A 13 kg transformer needs one of these at the front and one at the back, identical, to squeeze its core and carry it on the cabinet floor. 4,000 a year.

Datum: core centreline, floor, and the core face, measured outward.
- Core: 150 wide, 125 high, centred 66 mm up. Four screws, each in a 6.5 mm insulating tube, at ±62.5 mm, 16 and 116 mm up, pulling 2,500 N each.
- Coil: comes 34 mm out of the core face, 88.5 mm wide, from 29.5 to 101.9 mm up. It needs air around it.
- Floor: M6 bolts at 0 and ±48 mm, 15 to 20 mm out depending on the cabinet. Transport lifts at one outer bolt with 132 N.
- Terminal board: underside 132 mm up, M3 screws at ±64 mm, 8 mm out.
- Earth: a press-in M4 nut, 5.4 mm hole, in the top, 48 mm left of centre seen from outside, 7 mm out.
- Room: 87 mm each side of centre, 42 mm out.
- Damp cabinet air.

One bent sheet can do all of this: a web on the core, a foot, a top flange for the board, and sides turned back over the core. At 4,000 a year I punch it on a turret and bend it on a brake, in DC01 with yellow zinc.

The foot sets the thickness. 132 N at 18.4 mm from the web, over 47 mm of width, gives 121 MPa in 1.6 mm sheet, below the 140 MPa yield.

The opening is 106 x 92 mm. It leaves at least 8.7 mm of air round the coil and still covers 22 mm of each outer leg. The 10 mm sides stiffen these narrow posts and stand 1.2 mm clear of the core.

Foot slots are 8 mm wide and open at the edge, so the bolt rows can vary. The foot reaches 28.5 mm out, the flange 14 mm. Sheet alone is thin for M3 threads, so drawn collars add 1.3 mm and give 2.9 mm of thread. Core screw holes are 7 mm. The web's corners are cut off where the bends meet.

The part in CadQuery (millimetres):

```python
"""Clamp frame. The face on the core is y = 0. Foot and top flange turn outward, the sides back over the core."""

import cadquery as cq

CORE_W = 150
LEG = CORE_W / 6  # outer legs, yokes and the width of a window
CORE_H = 5 * LEG
CORE_Z = 66
BOLT_X, BOLT_Z = CORE_W - LEG, CORE_H - LEG
BOLT_HOLE = 7  # in core and frames
SHEET, BEND_R = 1.6, 1.2
FRAME_H, FLANGE_W = 2 * CORE_Z, 143
CORNER = (CORE_W - FLANGE_W) / 2
WEB_H = FRAME_H - 2 * (SHEET + BEND_R)
FOOT_L, FLANGE_L, FLANGE_HOLE_Y = 28.5, 14, 8  # from the face of the core
SIDE_H = 116
SIDE_L = 10
OPENING = (106, 92, 5)
FRAME_COLLAR_H = 1.3  # gives the M3 threads about one diameter of length
SLOT_W, SLOT_L, SLOT_PITCH = 8, 20, 48  # for M6 panel bolts
EARTH_X, EARTH_Y, CLINCH_HOLE = 48, FLANGE_L / 2, 5.4  # M4 earth terminal on the rear frame
BOARD_SCREW_X = 64

bend = BEND_R + SHEET  # outer radius
side = CORE_W / 2 + BEND_R  # inner face of the sides
board_screws = [(-BOARD_SCREW_X, -FLANGE_HOLE_Y), (BOARD_SCREW_X, -FLANGE_HOLE_Y)]

# foot, web and top flange
frame = (
    cq.Workplane("YZ")
    .moveTo(-FOOT_L, 0)
    .lineTo(-bend, 0)
    .tangentArcPoint((0, bend), relative=False)
    .lineTo(0, FRAME_H - bend)
    .tangentArcPoint((-bend, FRAME_H), relative=False)
    .lineTo(-FLANGE_L, FRAME_H)
    .lineTo(-FLANGE_L, FRAME_H - SHEET)
    .lineTo(-bend, FRAME_H - SHEET)
    .tangentArcPoint((-SHEET, FRAME_H - bend), relative=False)
    .lineTo(-SHEET, bend)
    .tangentArcPoint((-bend, SHEET), relative=False)
    .lineTo(-FOOT_L, SHEET)
    .close()
    .extrude(FLANGE_W / 2, both=True)
)

sides = (
    cq.Workplane("XY", origin=(0, 0, CORE_Z))
    .moveTo(-side - SHEET, SIDE_L)
    .lineTo(-side - SHEET, BEND_R)
    .tangentArcPoint((-CORE_W / 2, -SHEET), relative=False)
    .lineTo(CORE_W / 2, -SHEET)
    .tangentArcPoint((side + SHEET, BEND_R), relative=False)
    .lineTo(side + SHEET, SIDE_L)
    .lineTo(side, SIDE_L)
    .lineTo(side, BEND_R)
    .tangentArcPoint((CORE_W / 2, 0), relative=False)
    .lineTo(-CORE_W / 2, 0)
    .tangentArcPoint((-side, BEND_R), relative=False)
    .lineTo(-side, SIDE_L)
    .close()
    .extrude(SIDE_H / 2, both=True)
)

web = (
    cq.Workplane("XZ", origin=(0, 0, CORE_Z))
    .rect(CORE_W, WEB_H)
    .extrude(SHEET)
    .edges("|Y").chamfer(CORNER)
)

opening = (
    cq.Workplane("XZ", origin=(0, 0, CORE_Z))
    .rect(OPENING[0], OPENING[1])
    .extrude(SHEET)
    .edges("|Y").fillet(OPENING[2])
)

bolt_holes = (
    cq.Workplane("XZ", origin=(0, 0, CORE_Z))
    .rarray(BOLT_X, BOLT_Z, 2, 2)
    .circle(BOLT_HOLE / 2)
    .extrude(SHEET)
)

slots = (
    cq.Workplane("XY")
    .pushPoints([(x, -FOOT_L) for x in (-SLOT_PITCH, 0, SLOT_PITCH)])
    .slot2D(2 * SLOT_L, SLOT_W, 90)
    .extrude(SHEET)
)

# drawn collars
collars = (
    cq.Workplane("XY", origin=(0, 0, FRAME_H - SHEET))
    .pushPoints(board_screws)
    .circle((3 + SHEET) / 2)
    .extrude(-FRAME_COLLAR_H)
)

flange_holes = (
    cq.Workplane("XY", origin=(0, 0, FRAME_H))
    .pushPoints(board_screws)
    .circle(3 / 2)  # tapped M3
    .pushPoints([(-EARTH_X, -EARTH_Y)])
    .circle(CLINCH_HOLE / 2)
    .extrude(-SHEET - FRAME_COLLAR_H)
)

result = (
    frame.union(sides)
    .union(web)
    .cut(opening)
    .cut(bolt_holes)
    .cut(slots)
    .union(collars)
    .cut(flange_holes)
)
```
